A knob that works a door's night bolt should click home at both ends of its quarter turn. On its crank is a square, 15 mm across flats with corners rounded to 3.5 mm, for a spring to press on. Measured from the crank's axis, two fixed posts 4.2 mm in diameter stand 27.5 mm to either side and 9.8 mm above it, and can back the spring; the space is 8.5 mm deep along the axis and reaches 20 mm above it. Fingers turn the knob, so the detent should need no more than about 0.2 N m, and it should last 100,000 turns indoors. Yearly need: 4,000.

A straight leaf across the two posts, pressed by the square from below, needs no fastening. It is spring strip 0.8 mm thick and 8 mm wide, cut and formed on a multi-slide and blackened.

Unbent, its lower face is 6.9 mm above the axis and the flat is at 7.5 mm, so it is always bowed by 0.6 mm. At about 20 N/mm that is 12 N, which holds the flat. A passing corner reaches 9.16 mm and bows the leaf 2.26 mm. The stress is 6 x 206,000 x 0.8 x 2.26 / 55² = 740 MPa, about half the strength of 1,400 MPa strip. The greatest detent torque, some 30 N on a 2.8 mm lever, is about 0.09 N m before friction.

The ends turn up 8 mm around the posts and keep the leaf from wandering. They clear the posts by 1.4 mm, and the inside bends are four thicknesses.

The part in OpenSCAD (millimetres):

```openscad
// Detent spring.

$fn = 96;

CRANK_FLATS = 15;
NIGHT_T = 8;
DETENT_T = 0.8;
DETENT_SPAN = 55;
DETENT_PRELOAD = 0.6;
DETENT_Y = CRANK_FLATS / 2 - DETENT_PRELOAD;
LEG_H = 8;

x = DETENT_SPAN / 2 + 5 * DETENT_T + 0.3;
y = DETENT_Y;

// Rectangle standing on the x axis, with its two lower corners rounded
module rounded_foot(width, r) {
    hull() {
        for (side = [-1, 1])
            translate([side * (width / 2 - r), r])
                circle(r);
        translate([-width / 2, r])
            square([width, LEG_H - r]);
    }
}

module inside() {
    translate([0, y + DETENT_T])
        rounded_foot(2 * (x - DETENT_T), 4 * DETENT_T);
}

module spring() {
    linear_extrude(NIGHT_T, center = true)
        difference() {
            translate([0, y])
                rounded_foot(2 * x, 5 * DETENT_T);
            inside();
        }
}

spring();
```
